I need the body of a thermal camera's housing, open at both ends. Datum: the tilt axis; z towards the lens, y up, the head on the −x side.

Front and back plates close it at z = 51 and −79. Their outline is 76 wide and 92 high, y ±46, with the bottom corners cut from (±38, −34) to (±5, −46). The front plate's M3 screws are at (±31, −28) and (±31, 39). The back plate has M3 threads facing −x at y ±15, z −73.5. A camera on its carrier, 48 wide from y −29 to 34, slides in from the front.

At x = −38 a shaft flange joins: spigot 28 across and 5 long, four M4 screws on a 38 circle, at 45° to y and z. An M5 stop screw sits 32 above the axis on that face and takes about 190 N. The camera gives off 2 W. Outdoors. 150 a year, and as many of a mirrored housing.

The section is the same from end to end, so I extrude it in 6063 and saw it to 130 mm. The profile is symmetrical in its main outline, and one die also serves the mirrored housing.

The side walls are 5 mm, for the flange's spigot and M4 threads; top and bottom are 3. Towards the corners the walls thicken until the inside is 52 wide. That makes room for the front screws' threads and still passes the 48 mm carrier.

Machining adds the 28 mm bore, the threads, the stop screw's hole and two countersunk holes for the back plate. On the outer flank, four cooling grooves, 3 wide and 3 deep, run in from the back and leave 2 mm of wall. Two fine flutes run the full length. The metal sleeve spreads the camera's 2 W without a vent.

CAD program (FreeCAD, mm):

```python
"""Left pod."""

import math
import FreeCAD as App
import Part
from FreeCAD import Vector

PITCH = {3: 0.5, 4: 0.7, 5: 0.8, 6: 1.0}  # ISO metric coarse
CLEAR = {3: 3.4, 4: 4.5, 5: 5.5, 6: 6.6}  # ISO 273 medium
SUNK_HEAD = 2.24  # ISO 10642 head, in diameters
LEAD_IN = 0.5


def ring(d, count, start=0):
    return [(d / 2 * math.cos(a), d / 2 * math.sin(a)) for a in (math.radians(start + 360 * k / count) for k in range(count))]


POD_FLANGE_SPIGOT = 28
POD_FLANGE_HOLES = ring(38, 4, 45)
TILT_STOP_R = 32
POD_HALF = 38
POD_TOP = 46
POD_CHINE = -34
POD_KEEL = 5
POD_BACK = -79
POD_FRONT = 51
POD_SIDE_WALL, POD_WALL, POD_PORTS = 5, 3, [(-31, -28), (31, -28), (-31, 39), (31, 39)]
POD_VENTS, POD_VENT_W, POD_VENT_DEEP = [(-7.5, 60), (-2.5, 56), (2.5, 52), (7.5, 48)], 3, 3  # height, length
POD_LINES, POD_LINE_W, POD_LINE_DEEP = (-14, 14), 2, 0.5  # fine flutes along the outer flank
POD_SPIGOT = 9
POD_BACK_SCREW_Y = 15


def hole(d, depth, point, way):
    """A hole from point into the work; way points out of it, as a screw's head does."""
    return Part.makeCylinder(d / 2, depth, point, -way)


def tapped(d, depth, point, way):
    """A blind thread, with the core hole two pitches deeper."""
    return [hole(d, depth, point, way), hole(d - PITCH[d], depth + 2 * PITCH[d], point, way)]


def sunk(d, depth, point, way):
    head = Part.makeCone(SUNK_HEAD * d / 2, d / 2, (SUNK_HEAD - 1) * d / 2, point, -way)
    return [hole(CLEAR[d], depth, point, way), head]


def block(x0, x1, y0, y1, z0, z1):
    corner = Vector(min(x0, x1), min(y0, y1), min(z0, z1))
    return Part.makeBox(abs(x1 - x0), abs(y1 - y0), abs(z1 - z0), corner)


def bore(d, depth, point, way):
    """A fitting bore with a lead-in at its mouth."""
    return [hole(d, depth, point, way), Part.makeCone(d / 2 + LEAD_IN, d / 2, LEAD_IN, point, -way)]


def rounded(points, radii, z):
    """A polygon with one radius for all corners, or one for each."""
    if not isinstance(radii, list):
        radii = [radii] * len(points)
    corners = [Vector(x, y, z) for x, y in points]
    arcs = []
    for i, (corner, radius) in enumerate(zip(corners, radii)):
        back = (corners[i - 1] - corner).normalize()
        ahead = (corners[(i + 1) % len(corners)] - corner).normalize()
        half = back.getAngle(ahead) / 2
        inward = (back + ahead).normalize()
        reach = radius / math.tan(half)
        middle = corner + inward * (radius / math.sin(half) - radius)
        arcs.append((corner + back * reach, middle, corner + ahead * reach))
    edges = []
    for i, (start, middle, end) in enumerate(arcs):
        edges.append(Part.Arc(start, middle, end).toShape())
        edges.append(Part.LineSegment(end, arcs[(i + 1) % len(arcs)][0]).toShape())
    return Part.Face(Part.Wire(edges))


POD_OUTLINE = [(POD_KEEL, -POD_TOP), (POD_HALF, POD_CHINE), (POD_HALF, POD_TOP), (-POD_HALF, POD_TOP), (-POD_HALF, POD_CHINE), (-POD_KEEL, -POD_TOP)]
POD_RADII = [20, 8, 10, 10, 8, 20]
POD_ROOM_HALF = [(4, POD_WALL - POD_TOP), (26, -35), (26, -23), (POD_HALF - POD_SIDE_WALL, -21), (POD_HALF - POD_SIDE_WALL, 33), (26, 35), (25, POD_TOP - POD_WALL)]
POD_ROOM = POD_ROOM_HALF + [(-x, y) for x, y in POD_ROOM_HALF[::-1]]
POD_ROOM_R = 2.2


def vent(y, length):
    """A groove that runs in from the back and has a round end."""
    x, r = -side * POD_HALF, POD_VENT_W / 2
    end = POD_BACK + length - r
    a, b = Vector(x, y - r, POD_BACK), Vector(x, y - r, end)
    c, d = Vector(x, y + r, end), Vector(x, y + r, POD_BACK)
    outline = Part.Wire([
        Part.LineSegment(a, b).toShape(),
        Part.Arc(b, Vector(x, y, end + r), c).toShape(),
        Part.LineSegment(c, d).toShape(),
        Part.LineSegment(d, a).toShape(),
    ])
    return Part.Face(outline).extrude(Vector(side * POD_VENT_DEEP, 0, 0))


side = -1

out = Vector(side, 0, 0)
up = Vector(0, 0, 1)
length = Vector(0, 0, POD_FRONT - POD_BACK)

sleeve = rounded(POD_OUTLINE, POD_RADII, POD_BACK).extrude(length)
sleeve = sleeve.cut(rounded(POD_ROOM, POD_ROOM_R, POD_BACK).extrude(length))

# cooling grooves
for y, vent_length in POD_VENTS:
    sleeve = sleeve.cut(vent(y, vent_length))
for y in POD_LINES:
    sleeve = sleeve.cut(block(-side * POD_HALF, side * (POD_LINE_DEEP - POD_HALF), y - POD_LINE_W / 2, y + POD_LINE_W / 2, POD_BACK, POD_FRONT))

cuts = bore(POD_FLANGE_SPIGOT, POD_SIDE_WALL, Vector(side * POD_HALF, 0, 0), out)
for y, z in POD_FLANGE_HOLES:
    cuts.append(hole(4, POD_SIDE_WALL, Vector(side * POD_HALF, y, z), out))
for s in (-1, 1):
    cuts += sunk(3, POD_SIDE_WALL, Vector(side * POD_HALF, s * POD_BACK_SCREW_Y, POD_BACK + POD_SPIGOT / 2 + 1), out)
for x, y in POD_PORTS:
    cuts += tapped(3, 8, Vector(x, y, POD_FRONT), up)
# carries the tilt stop
cuts.append(hole(5, POD_SIDE_WALL + 4, Vector(side * POD_HALF, TILT_STOP_R, 0), out))
for tool in cuts:
    sleeve = sleeve.cut(tool)

result = sleeve.removeSplitter()
Part.show(result)
```
